Please design the cross member in the middle of a patient-lifting robot's welded chassis. We need 20 a year.

Take the datum at the middle of the member, on the machine's centre line. It joins two side rails of 40 mm square tube, level with it. Their inner faces are 221 mm to either side at the datum and splay outward at 22° toward the rear.

Two 6 mm lugs are welded on top, centred 33 mm to the near side, and bring down up to 2.4 kN from the lifting cylinder. A battery pan hangs underneath on two M6 bolts, 88 mm either side and 4 mm behind the datum; their nuts sit on top. The battery strap's foot is held on top by an M4 screw, on the centre line and 6 mm ahead. Nobody can reach inside the member to hold a nut for that one.

The load sits near mid-span. Taken as simply supported, 2.4 kN at 188 and 254 mm from the ends gives 2,400 × 188 × 254 / 442 = 259 N m. A 40 × 40 × 4 tube in S235 has a section modulus of about 5,800 mm³, so it sees 45 MPa. The same height as the rails keeps top and bottom flush for lugs and pan.

I saw it from stock, 442 mm long on its centre line, with both ends mitred at 22° to lie flat on the rails for welding. Two 6.6 mm holes go right through for the pan bolts. The strap's hole goes through the top wall only and is tapped M4, which gives 4 mm of thread and needs no nut. Powder coating follows welding.

The model, in FreeCAD:

```python
"""Middle beam."""

import math
import FreeCAD as App
import Part
from FreeCAD import Vector


J1 = (125, 598)
TUBE, TUBE_WALL, TUBE_CORNER = 40, 4, 1.5  # the corner radius is in walls
NOSE_X, MID_X, REAR_X = J1[0], 540, 660
RAIL_START, RAIL_SPLAY = 83, 22
BAY = (NOSE_X + TUBE / 2, REAR_X - TUBE / 2)
PAN_X = (239, 517)
PAN_Z = 104
PAN_BOLT_X = (214, MID_X + 4)
STRAP_SCREW_X = 156
SIDES = (-1, 1)  # near side, far side


def bore(diameter, start, way, depth):
    return Part.makeCylinder(diameter / 2, depth, Vector(*start), Vector(*way))


def rounded_bar(length, width, height, radius):
    """Bar along X about its middle, with its long edges rounded."""
    bar = Part.makeBox(length, width, height, Vector(-length / 2, -width / 2, -height / 2))
    return bar.makeFillet(radius, [e for e in bar.Edges if abs(e.CenterOfMass.x) < 1e-6])


def tube(length, size=(TUBE, TUBE), wall=TUBE_WALL, mitres=(0, 0), holes=()):
    """Box tube (width, height) along X about its middle, mitred in plan."""
    width, height = size
    stock = length + 2 * TUBE
    outer = rounded_bar(stock, width, height, TUBE_CORNER * wall)
    inner = rounded_bar(stock, width - 2 * wall, height - 2 * wall, (TUBE_CORNER - 1) * wall)

    # plan between the mitres, wider and higher than the tube
    near, far = [
        [Vector(end * length / 2 + y * math.tan(math.radians(mitre)), y, -height) for y in (-width, width)]
        for end, mitre in zip(SIDES, mitres)
    ]
    plan = Part.Face(Part.makePolygon([near[0], far[0], far[1], near[1], near[0]]))
    part = outer.cut(inner).common(plan.extrude(Vector(0, 0, 2 * height)))

    for hole in holes:
        part = part.cut(bore(*hole))
    return part


def rail_y(x):
    """Half-width of the chassis at the middle of its side rails."""
    return RAIL_START + (x - BAY[0]) * math.tan(math.radians(RAIL_SPLAY))


def down(diameter, x, y=0):
    return diameter, (x, y, TUBE), (0, 0, -1), 2 * TUBE


PAN_BOLTS = [(PAN_BOLT_X[0], rail_y(PAN_BOLT_X[0])), (PAN_BOLT_X[1], 88)]
PAN_ORIGIN = (sum(PAN_X) / 2, PAN_Z)

half = rail_y(MID_X) - TUBE / 2 / math.cos(math.radians(RAIL_SPLAY))
strap = (4, (0, MID_X - PAN_ORIGIN[0] - STRAP_SCREW_X, 0), (0, 0, 1), TUBE)

result = tube(2 * half, mitres=(RAIL_SPLAY, -RAIL_SPLAY), holes=[strap, *(down(6.6, s * PAN_BOLTS[1][1], MID_X - PAN_BOLT_X[1]) for s in SIDES)])
Part.show(result)
```
